A 125 A switch closes when a copper blade, 3 mm thick and 18 mm wide, slides between two facing contact leaves. Design one leaf; the same piece serves both sides. A box has four such pairs, which makes 32,000 pieces a year.

Measure from the midpoint between the two 3 mm rivets that fix the leaf, 9.4 mm apart, and from the middle plane of the pair. The leaf mounts on the side of a 4 mm thick bar, whose root is 14 mm high. The blade comes from below and its tip stops 37 mm under the datum, or 33 mm on the neutral. The last 2.5 mm of the tip is bevelled.

A separate steel spring, riveted on outside the leaf, presses it onto the blade with about 19 N near its lower end. An insulating throat begins 51 mm below the datum, and the bar has an arm 10 mm to one side. The contact may break resistive load at 400 V.

The leaf has to carry half of 125 A, follow the blade and stand some arcing. Since a steel spring supplies the lasting force, I could choose the metal for conduction: chromium copper, which also keeps its strength when warm. It is stamped from 1.2 mm strip, formed and silver plated.

The single finger is 18 mm wide, as wide as the blade and 1 mm short of the bar's arm. Two fingers give 2 x 18 x 1.2 = 43 mm², or 2.9 A/mm².

From the root the finger leans inward by 0.5 mm, so that a pair on the 4 mm bar just closes on the 3 mm blade. It touches about 44 mm below the datum, past the bevel of every blade. Below that it flares out, giving the pair a mouth about 7.5 mm wide to catch the blade, and it ends some 2 mm above the throat.

The root is 18 x 14 mm with two 3.2 mm holes, so it cannot turn on its rivets.

The model, in CadQuery:

```python
"""Load leaf."""

import cadquery as cq

LEAF_T = 1.2
CLIP_W = 18
BAR_T = 4
ROOT = 14
CONTACT_HOLE = 3.2
CONTACT_RIVET_Y = 4.7
CLIP = [(2.1, -45), (4.3, -48.7)]


def bent(points, t, radius):
    """Section of a bent strip from its middle line and inside radius."""
    points = [cq.Vector(*p) for p in points]
    directions = [(b - a).normalized() for a, b in zip(points, points[1:])]
    normals = [cq.Vector(-d.y, d.x) for d in directions]

    def side(offset):
        """Ends of the straights and middles of the bends along one face."""
        line = [points[0] + normals[0] * offset]
        for p, m, n in zip(points[1:-1], normals, normals[1:]):
            r = radius + t / 2
            if m.cross(n).z < 0:
                r = -r
            centre = p + (m + n) * (2 * r / (m + n).Length ** 2)
            line += [centre + d.normalized() * (offset - r) for d in (m, m + n, n)]
        line.append(points[-1] + normals[-1] * offset)
        return [(p.x, p.y) for p in line]

    front, back = side(t / 2), side(-t / 2)[::-1]
    section = cq.Workplane("XZ").moveTo(*front[0])
    for line in (front, back):
        if line is back:
            section = section.lineTo(*line[0])
        for i in range(1, len(line) - 1, 3):
            section = section.lineTo(*line[i]).threePointArc(line[i + 1], line[i + 2])
        section = section.lineTo(*line[-1])
    return section.close()


t = LEAF_T
radius = 2
root_x = BAR_T / 2
rivet_y = CONTACT_RIVET_Y

x = root_x + t / 2
leaf = (
    bent([(x, ROOT / 2), (x, -(ROOT / 2 + 2)), *CLIP], t, radius)
    .extrude(CLIP_W / 2, both=True)
    .edges()
    .filter(lambda e: abs(e.Length() - t) < 1e-4)
    .fillet(1)
)
holes = (
    cq.Workplane("YZ")
    .pushPoints([(-rivet_y, 0), (rivet_y, 0)])
    .circle(CONTACT_HOLE / 2)
    .extrude(x + t)
)

result = leaf.cut(holes)
```
